This is the rear half of the cover round a hospital robot's lower body, wiped daily with disinfectant and bumped by trolleys; 150 a year. From the robot's centre at floor level, it meets the front half in the plane y = 0 and a fixed upper cover at 710 mm high, there 372 mm wide and 172 mm deep to the back; its lower edge hangs about 200 mm up. M4 nuts wait 12 mm behind the side seams at 330, 500 and 670 mm, on the inside of a bowed 3 mm rail that lies against each flank; their axes rise outward by 5, 9 and 12 degrees. Inside, a deck reaches 251 mm back at 290 mm high; outside, stay within 285 mm. Four 16.4 mm sonar eyes look straight back, 244 mm high, 52 and 77 mm to each side. A 214 x 246 mm service hatch, M4 screws at 194 x 200 mm, and a 22 mm key switch above it face back, tilted 11 degrees upward.

A shell half a metre wide and high, 150 times a year, suits vacuum forming: one tool, 8 mm ABS sheet, then drilling, routing and paint. The tool's back, flanks and ends measure about 0.63 m2 over a mouth of 0.25 m2, so the sheet thins to some 40%: 8 mm ends at about 3.2 mm on average, near the 3 mm wall as drawn, where 3 mm sheet would end at 1.2 mm.

- **Split and pull:** the skirt ends at the side seams, so it leaves its tool straight backward. Its flanks close in by 0.03 mm per mm, or 1.7 degrees, for release.
- **Shape:** it runs from the hem at 203 mm up to the upper cover's outline, with a 0.8 mm gap at the seams. At deck height its inside passes just behind the deck, which backs it when a trolley hits.
- **Sonars:** a shallow recess gives the four 16.5 mm holes one flat, upright floor on a curved wall.
- **Hatch:** a second recess, tilted 11 degrees, gives hatch and switch a flat seat. The opening is 170 x 206 mm, which leaves a ledge for the hatch and its four screws. The switch has a 22.3 mm hole.
- **Recess walls:** they slope at 30 and 40 degrees to their floors, so the sheet is drawn gently and comes free.
- **Fixing:** six 5 mm holes along the seams give M4 screws some play.

The model, in CadQuery:

```python
"""Rear skirt."""

import math
import cadquery as cq

SIDES = (-1, 1)
CLEAR = {3: 3.4, 4: 4.5, 5: 5.5, 6: 6.6, 8: 9}


def sin(angle):
    return math.sin(math.radians(angle))


def cos(angle):
    return math.cos(math.radians(angle))


def tan(angle):
    return math.tan(math.radians(angle))


WALL = 3
SEAM_GAP = 0.8
BASE_PLAN = (269, 289, 120)
HEM, SKIRT_SEAM, WAIST, SKIRT_DRAFT = 203, 710, 852, 0.03
SKIRT_ROWS = [(175, 254, -266, 266, 4, 4, 0), (300, 248, -257, 257, 4, 4, 0), (450, 233, -238, 238, 4, 4, 0), (600, 209, -204, 204, 4, 4, 0), (710, 186, -172, 172, 4, 4, 0),
              (800, 165, -142, 142, 4, 4, 0), (838, 156, -128, 128, 4, 4, 0), (849, 151, -123, 123, 4, 4, 0), (WAIST, 142, -114, 114, 4, 4, 0)]
SONAR_Z, SONAR_X, SONAR_PITCH, SONAR_FLOOR, SONAR_RECESS = 244, 64.5, 25, 256, (184, 24, 11)
SONAR_EYES, SONAR_HOLE = [(i * SONAR_X + k * SONAR_PITCH / 2, 0) for i in SIDES for k in SIDES], 16.5
SONAR_PLANE = cq.Plane((0, SONAR_FLOOR, SONAR_Z), (1, 0, 0), (0, 1, 0))
HATCH_PLANE = cq.Plane((0, 213, 495), (-1, 0, 0), (0, cos(11), sin(11)))
HATCH_RECESS = (224, 300, 22)
HATCH_OPENING = (170, 206, 14)
HATCH_Y = -22
HATCH_SCREWS = [(i * 194 / 2, HATCH_Y + k * 200 / 2) for i in SIDES for k in SIDES]
SWITCH_Y = 126
PANEL_HOLE = 22.3  # IEC 60947-5-1 mounting hole for 22 mm buttons and switches
PLATE_T = 3
SEAM_RAIL_R = 2600
SEAM_RAIL_CROWN = (250.8, 115)
SEAM_SCREW_Z = (330, 500, 670)
SEAM_SCREW_PITCH = 24


def rounded(width, height, corner):
    """A rectangle with round corners."""
    return cq.Sketch().rect(width, height).vertices().fillet(corner).reset()


def bores(plane, places, d, depth):
    """Holes down from places on the plane."""
    return cq.Workplane(plane).pushPoints(places).circle(d / 2).extrude(-depth)


def flare(plane, size, slope, inset, depth=24):
    """A floor with walls that open at that slope, grown by inset. size: (width, height, corner)."""
    sections = []
    for rise in (0, depth):
        grow = inset * tan(slope / 2) + rise / tan(slope)
        section = rounded(size[0] + 2 * grow, size[1] + 2 * grow, size[2] + grow)
        sections.append(section.moved(cq.Location((0, 0, rise - inset))))
    return cq.Workplane(plane).placeSketch(*sections).loft(ruled=True)


def running(lengths):
    """The distance from the start to each end of the stretches."""
    run = [0]
    for length in lengths:
        run.append(run[-1] + length)
    return run


def stretch(run, s):
    """The number of the stretch that holds the distance s."""
    return min(sum(r <= s for r in run), len(run) - 1) - 1


def girth(z, half, front, back, full_front, full_back, hollow, draft, count=20):
    """Evenly spaced points round one row. Fullness 2 is an ellipse, 6 nearly a rectangle."""
    middle, points = (front + back) / 2, []
    for way, full in ((-1, full_front), (1, full_back)):
        fine = []
        for k in range(361):
            reach = (abs(cos(k / 2)) ** full + abs(sin(k / 2)) ** full) ** (-1 / full)
            across, deep = reach * cos(k / 2), reach * sin(k / 2) * (back - middle)
            y = middle + way * deep + (way < 0) * hollow * max(1 - (across / 0.8) ** 2, 0) ** 2
            fine.append(cq.Vector(-way * across * (half - draft * deep), y, z))
        run = running((b - a).Length for a, b in zip(fine, fine[1:]))
        for k in range(count):
            s = run[-1] * k / count
            i = stretch(run, s)
            points.append(fine[i] + (fine[i + 1] - fine[i]) * ((s - run[i]) / (run[i + 1] - run[i])))
    return points


def even(rows, step):
    """Rows at even steps, on curves that pass through the given ones and never overshoot them."""
    steps = [math.hypot(b[0] - a[0], max(abs(v - u) for u, v in zip(a[1:4], b[1:4]))) for a, b in zip(rows, rows[1:])]
    rates = [[(v - u) / h for u, v in zip(a, b)] for a, b, h in zip(rows, rows[1:], steps)]
    slopes = [rates[0], *([2 * p * q / (p + q) if p * q > 0 else 0 for p, q in zip(a, b)] for a, b in zip(rates, rates[1:])), rates[-1]]
    run, out = running(steps), []
    count = round(run[-1] / step)
    for i in range(count + 1):
        s = run[-1] * i / count
        k = stretch(run, s)
        t, h = (s - run[k]) / steps[k], steps[k]
        out.append([(1 + 2 * t) * (1 - t) ** 2 * a + t * (1 - t) ** 2 * h * p + t * t * (3 - 2 * t) * b + t * t * (t - 1) * h * q for a, b, p, q in zip(rows[k], rows[k + 1], slopes[k], slopes[k + 1])])
    return out


def skin(rows, inset, step, draft=0):
    """A smooth solid through the rows, with flat ends; inset moves its whole surface inward."""
    net, wires = [girth(*row, draft) for row in even(rows, step)], []
    count = len(net[0])
    for i, points in enumerate(net):
        below, above = net[max(i - 1, 0)], net[min(i + 1, len(net) - 1)]
        moved = [p + (points[(k + 1) % count] - points[k - 1]).cross(above[k] - below[k]).normalized() * inset for k, p in enumerate(points)]
        if i in (0, len(net) - 1):
            moved = [cq.Vector(p.x, p.y, points[0].z + (-inset if i else inset)) for p in moved]
        halves = (moved[:count // 2 + 1], moved[count // 2:] + moved[:1])
        wires.append(cq.Wire.assembleEdges([cq.Edge.makeSpline(half, parameters=list(range(len(half)))) for half in halves]))
    return cq.Workplane(obj=cq.Solid.makeLoft(wires))


def skirt_form(inset):
    """The skirt with the recesses of its back."""
    return (
        skin(SKIRT_ROWS, inset, 12, draft=SKIRT_DRAFT)
        .cut(flare(SONAR_PLANE, SONAR_RECESS, 30, inset))
        .cut(flare(HATCH_PLANE, HATCH_RECESS, 40, inset, 30))
    )


def seam_screw(side, z):
    """A hole from the nut on the inside of the seam rail out through the skirt."""
    rise = (z - SEAM_RAIL_CROWN[1]) / SEAM_RAIL_R
    run = math.sqrt(1 - rise ** 2)
    radius = SEAM_RAIL_R - PLATE_T
    nut = (side * (SEAM_RAIL_CROWN[0] - SEAM_RAIL_R + radius * run), SEAM_SCREW_PITCH / 2, SEAM_RAIL_CROWN[1] + radius * rise)
    return cq.Workplane(cq.Plane(nut, (0, 1, 0), (side * run, 0, rise))).circle(5 / 2).extrude(4 * WALL)


def hatch_opening():
    """The opening runs straight back, not square to the hatch."""
    face = rounded(*HATCH_OPENING).faces().val().moved(cq.Location(HATCH_PLANE) * cq.Location((0, HATCH_Y, 0)))
    return cq.Workplane(obj=cq.Solid.extrudeLinear(face.translate(cq.Vector(0, -2 * WALL, 0)), cq.Vector(0, 4 * WALL, 0)))


trim = (
    cq.Workplane("XY", origin=(0, SEAM_GAP / 2, HEM))
    .box(2 * BASE_PLAN[0], 2 * BASE_PLAN[1], SKIRT_SEAM - SEAM_GAP - HEM, centered=(True, False, False))
)

part = skirt_form(0).intersect(trim).cut(skirt_form(WALL))
part = part.cut(bores(SONAR_PLANE, SONAR_EYES, SONAR_HOLE, 2 * WALL))

# Along both seams
for side in SIDES:
    for z in SEAM_SCREW_Z:
        part = part.cut(seam_screw(side, z))

part = (
    part.cut(hatch_opening())
    .cut(bores(HATCH_PLANE, HATCH_SCREWS, CLEAR[4], 2 * WALL))
    .cut(bores(HATCH_PLANE, [(0, SWITCH_Y)], PANEL_HOLE, 2 * WALL))
)

result = part
```
